- Needed: a cover for the electronics under a 310 g drone, which also stands on it. 30,000 a year.
- Datum: craft's middle, y rearward, z up from the ground.
- The hull's flat keel is at z 17.2. Four 3.6 mm bosses with holes for 1.7 mm screws come down to z 12.6, at (±11.5, −35) and (±11.5, 38).
- A video module's aluminium heat spreader, 26 × 30 mm, is centred at (0, −2) with its lower face at z 12.6. It must meet outside air.
- A downward camera at (0, 28) has a 5 mm lens that ends at z 11.7 and needs a free view.
- Cooling air for the boards above enters the hull through an opening at x ±8.6, y −40 to −29.5.
- Lands on grass and paving; the craft must not tip when set down.
- With the arms open and the rear legs down, four legs under the motors stand on the ground too, at about (±104, −80) and (±107, 79).

The cover is a shallow ABS tray, injection moulded, with a 1.1 mm wall. Its floor lies from z 11.5 to 12.6, so the hull's bosses and the heat spreader both rest on it, and four screws from below close it.

Six slots, 23 × 3.4 mm, lie under the spreader. They stay inside its 26 × 30 mm outline, so they bare metal and not the board. Four narrower slots farther forward feed the hull's air opening. A 6 mm hole clears the lens.

Four feet are moulded on, which adds no part. They stand 11.5 mm high and taper from 3 mm thick to 2.3 mm for the mould. With their edges chamfered, the soles are 9 to 10.5 mm long. Their outer edges span 34 by 78 mm, which carries the 3 N craft at rest on level ground. But 17 mm to either side is a narrow stand for a craft that lands with some drift or on a slope. There the legs under the motors keep it from tipping: they stand over 200 mm apart across the craft and 159 mm along it, so it must land with arms and legs open.

The part in build123d (millimetres):

```python
"""Belly cover."""

import math
from build123d import *

THIN = 1.1
DRAFT = 0.8
SMALL, SHELL, HINGE = 1.4, 1.7, 2.2  # thread-forming screws
CLEAR = {SMALL: 1.6, SHELL: 1.9, HINGE: 2.4}
BELLY = 11.5
KEEL = 17.2
BELLY_SCREWS = [(11.5, -35), (11.5, 38)]
BELLY_PLAN = [(15, -41), (18, -39.8), (18, -25.5), (15.6, -23), (15.6, 24), (18, 26.5), (18, 43.5), (15, 45)]
FEET = [(-39.3, -26.2, -37.5, -27.7), (27, 43, 29.5, 40.8)]  # front and rear y at the root, then at the sole
FOOT_X, FOOT_T = 17.6, 3
VIDEO_Y = -2
FLOW_Y = 28


def tan(degrees):
    return math.tan(math.radians(degrees))


def both(half):
    """A closed outline from its half at +x."""
    return [*half, *[(-x, y) for x, y in reversed(half) if x]]


def pairs(*spots):
    return [(side * x, y) for x, y in spots for side in (1, -1)]


def rect(a0, a1, b0, b1):
    return [(a0, b0), (a1, b0), (a1, b1), (a0, b1)]


def spot(point, level, axis):
    """A sketch point in space: sketches across x are (y, z), across y (x, z), across z (x, y)."""
    a, b = point
    return Vector({"x": (level, a, b), "y": (a, level, b), "z": (a, b, level)}[axis])


def inset(points, by):
    """The outline with each side moved inward."""
    ring = [Vector(*p) for p in points]
    way = math.copysign(1, sum(a.cross(b).Z for a, b in zip(ring, ring[1:] + ring[:1])))
    normals = [Vector(0, 0, way).cross((b - a).normalized()) for a, b in zip(ring, ring[1:] + ring[:1])]
    return [tuple(p + (m + n) * (by / (1 + m.dot(n))))[:2] for p, m, n in zip(ring, normals[-1:] + normals, normals)]


def ruled(levels, axis="z"):
    """A straight loft through (level, outline) rows, whose flat sides are true planes."""
    rings = [[spot(p, level, axis) for p in points] for level, points in levels]
    faces = [Face(Wire.make_polygon(ring)) for ring in (rings[0], rings[-1])]
    for low, high in zip(rings, rings[1:]):
        for a, b, c, d in zip(low, low[1:] + low[:1], high[1:] + high[:1], high):
            flat = abs((b - a).cross(d - a).normalized().dot(c - a)) < 1e-8
            faces.append(Face(Wire.make_polygon([a, b, c, d])) if flat else Face.make_surface_from_curves(Edge.make_line(a, b), Edge.make_line(d, c)))
    return Solid(Shell(faces)).fix()


def prism(points, start, end, draft=DRAFT, axis="z"):
    """The outline at start, narrowing by the draft toward end."""
    return ruled([(start, points), (end, inset(points, abs(end - start) * tan(draft)))], axis)


def cone(at, d, start, end, draft=DRAFT, axis="z"):
    """Diameter d at start, narrowing by the draft toward end."""
    a, b = spot(at, start, axis), spot(at, end, axis)
    plane, h = Plane(a, z_dir=b - a), abs(end - start)
    return Solid.make_cone(d / 2, d / 2 - h * tan(draft), h, plane) if draft else Solid.make_cylinder(d / 2, h, plane)


def pad(points, start, end, draft=DRAFT, axis="z"):
    add(prism(points, start, end, draft, axis))


def pocket(points, start, end, draft=DRAFT, axis="z"):
    add(prism(points, start, end, draft, axis), mode=Mode.SUBTRACT)


def holes(spots, d, start, end, draft=0, axis="z"):
    add([cone(at, d, start, end, draft, axis) for at in spots], mode=Mode.SUBTRACT)


plan = both(BELLY_PLAN)
with BuildPart() as cover:
    pad(plan, KEEL, BELLY, 2)
    for side in (1, -1):
        for root0, root1, sole0, sole1 in FEET:
            add(ruled([(0, rect(side * (FOOT_X - FOOT_T + 0.3), side * (FOOT_X - 0.4), sole0, sole1)), (BELLY, rect(side * (FOOT_X - FOOT_T), side * FOOT_X, root0, root1))]))
    chamfer(cover.edges().group_by(Axis.Z)[0], 0.4)
    pocket(inset(plan, THIN), KEEL, BELLY + THIN, 2)
    holes(pairs(*BELLY_SCREWS), CLEAR[SHELL], BELLY, KEEL)
    holes([(0, FLOW_Y)], 6, BELLY, KEEL)  # the flow camera's eye
    # Louvres bare the heat spreader to the outside air; the slots ahead of it let air up through the floor to the boards
    with BuildSketch(Plane.XY.offset(BELLY)):
        with Locations((0, VIDEO_Y)), GridLocations(0, 4.8, 1, 6):
            SlotOverall(23, 3.4)
        with Locations((0, -31.5)), GridLocations(0, 3.8, 1, 4):
            SlotOverall(16, 2.5)
    extrude(amount=THIN, mode=Mode.SUBTRACT)

result = cover.part
```
